- One of two side cheeks that hold a shelf square to an upright plate on a robot's camera head.
- Datum: the corner where the upright's front face meets the shelf's top.
- The upright rises 113 mm and is 92 mm wide at its top; the shelf reaches out 122 mm.
- A camera 86 mm wide sits midway between the cheeks, from 31 to 59 mm up and out to 54 mm. The cheeks must stay within the 92 mm.
- The shelf and its ring light weigh 0.53 kg, centred 60 mm out. The arm swings them about, and the picture must stay steady.
- Damp, salty air.
- 100 pieces a year.

The load is tiny: 0.53 × 9.81 × 0.06 = 0.3 N m for both cheeks. Stiffness and room decide instead.

Between the 92 mm outside and the 86 mm camera there are 3 mm a side. A 1.9 mm sheet leaves 1.1 mm of air; 3 mm sheet would leave none. I take 5052-H32, which welds well and stands damp air, laser-cut and then TIG welded to upright and shelf.

The cheek runs the upright's full 113 mm and 120 mm along the shelf, so both seams are long. Its free edge slopes from 11 mm wide at the top to 12 mm high at the tip, which sheds metal that would stiffen little. At the camera's front it is still 73 mm high and covers the camera's side. Two 3.4 mm holes lie near the sloping edge.

The part in build123d (millimetres):

```python
"""Gusset, drawn flat: x runs back toward the upright, y runs up and z is its thickness. The brief's datum lies at x = -112.04, y = -84."""

import math
from build123d import *

CLEAR = {2.5: 2.9, 3: 3.4, 4: 4.5, 5: 5.5, 6: 6.6, 8: 9, 10: 11}
TOOL_PLATE_X = (-109, 34)
BRACKET_T = 1.9
BRACKET_L = 123
BRACKET_Z = (-84, 29)
BRACKET_TIP = 12
BRACKET_CREST = 14
UPRIGHT_T = 3.04


def outline(*corners, plane=Plane.XY):
    """A polygon. A third figure at a corner chamfers it, or rounds it if negative."""
    with BuildSketch() as sketch:
        turn = sum(a[0] * b[1] - a[1] * b[0] for a, b in zip(corners, corners[1:] + corners[:1]))
        Polygon(*[c[:2] for c in corners][:: 1 if turn > 0 else -1], align=None)
        for x, y, size in (c for c in corners if len(c) == 3):
            corner = min(sketch.vertices(), key=lambda v: math.hypot(v.X - x, v.Y - y))
            chamfer(corner, size) if size > 0 else fillet(corner, -size)
    return plane * sketch.sketch


back, (low, high) = TOOL_PLATE_X[0], BRACKET_Z
tip = back - BRACKET_L
with BuildPart() as part:
    extrude(outline((tip, low), (back - UPRIGHT_T, low), (back - UPRIGHT_T, high), (back - BRACKET_CREST, high), (tip, low + BRACKET_TIP)), BRACKET_T)
    with Locations((back - 86, low + 37), (back - 85, low + 26)):
        Hole(CLEAR[3] / 2)

result = part.part
```
